At the end of a swinging arm, a cam follower has to turn a suction cup. This shaft passes the motion through the arm. Positions run forward from its rear end, in mm.

- 0 to 15: follower link, 12 mm thick with a 3 mm boss that bears on the first bearing, bore 10.02. It must never slip, or tags arrive crooked. A 3 mm pin can cross it at 6.
- 15 to 20 and 42 to 47: two ball bearings, bore 10. Their inner rings must slide on by hand.
- From 47: a locking collar, bore 10.02.
- 62 to 76: a slit clamp for the cup, bore 10.02, set to any angle.
- Torque: the cup pulls with up to 6 N, 46 mm from the axis.
- Free space of at least 25 mm in front of the clamp.
- 200 a year.

Every neighbour has a 10 mm bore, so the shaft can be one plain diameter. Steps would only stop the parts from sliding on. I use 303 bar, faced to 95 mm, chamfered at both ends and ground to 9.99 mm. That slides through the bearings by hand and still fits closely in link, collar and clamp.

Only the link needs a positive hold. A hole is drilled undersize across the shaft in a jig, 6 mm from the rear end. Link and shaft are then reamed together to 3 H7, for a pressed 3 m6 dowel; in a hole that is only drilled, the pin would sit loose. The torque is 6 N × 46 mm = 0.28 N·m, or 28 N on each side of the pin.

The clamp's place stays smooth, without a flat, so the cup can be set to any angle. The shaft's front end runs 19 mm past the clamp.

The part in FreeCAD (millimetres):

```python
"""Wrist shaft."""

import FreeCAD as App
import Part
from FreeCAD import Vector

EDGE = 0.4  # broken edges and lead-ins
SLIP = 0.02  # link, collar and clamp are bored this much over 10 mm; the shaft is ground half as much under
LINK_T = 12
LINK_BACK = 77
SHAFT_D = 10
JOURNAL_D = SHAFT_D - SLIP / 2
WRIST_FRONT = -18
CROSS_PIN = 3
BACK = Vector(0, 1, 0)

shaft = Part.makeCylinder(JOURNAL_D / 2, LINK_BACK - WRIST_FRONT)
ends = [e for e in shaft.Edges if isinstance(e.Curve, Part.Circle)]
shaft = shaft.makeChamfer(EDGE, ends)
shaft = shaft.cut(Part.makeCylinder(CROSS_PIN / 2, SHAFT_D, Vector(0, -SHAFT_D / 2, LINK_T / 2), BACK))

result = shaft
Part.show(result)
```
